We need the end stop for a sliding tube in a telescopic pole. The tube is drawn aluminium, 51 mm outside, and slides in another of 54 mm bore. At full stroke your part, fixed on the sliding tube, must meet the rear face of an acetal guide bush. That face is 51.3 mm inside and 53.7 mm outside, with 0.3 mm chamfers and a 3 mm slit.

Measured from the sliding tube's rear end, the stopping face lies at 313 mm. Nothing else is fixed on the outside of the tube for 290 mm behind that face. A piston at the tube's rear end guides it in the 54 mm bore, with 0.2 mm of play a side.

Someone may haul the pole out against the stop: allow 700 N along the tube. A coiled cable runs through the tube's bore and must not meet anything sharp. Outdoor use, −20 to 55 °C. 120 a year.

The space between the tubes is only 1.5 mm a side, so the stop is a thin full ring. It is turned from 6061-T6 tube, the same metal family as the tube it sits on.

- **Outside, 53.4 mm:** leaves 0.3 mm a side in the 54 mm bore, so the ring never guides the tube.
- **Bore, 51.2 mm:** leaves a 0.1 mm film of adhesive all round. Bonding needs no screw or pin through the wall, so the cable's path stays smooth.
- **Length, 15 mm:** gives π × 51 × 15 = 2400 mm² of bond. At 700 N the shear is 0.3 MPa, which leaves a wide margin for cold and poor wetting.
- **Edges:** broken by only 0.2 mm, because the wall is 1.1 mm and the end face is the stop. About 89 mm² meets the bush, or 8 MPa on the acetal at 700 N.

The model, in CadQuery:

```python
"""First stop ring. The stopping face is x = 0, 313 mm from the sliding tube's rear end; the ring runs back from it to x = -15."""

import cadquery as cq

TUBE_PLAY = 0.2
MAIN_D, MAIN_WALL = 57, 1.5
SECOND_D = 51
STOP_RING_L, STOP_RING_PLAY = 15, 0.6

bore = MAIN_D - 2 * MAIN_WALL

result = (
    cq.Workplane("YZ")
    .circle((bore - STOP_RING_PLAY) / 2)
    .circle((SECOND_D + TUBE_PLAY) / 2)
    .extrude(-STOP_RING_L)
    .edges("%CIRCLE")
    .chamfer(0.2)
)
```
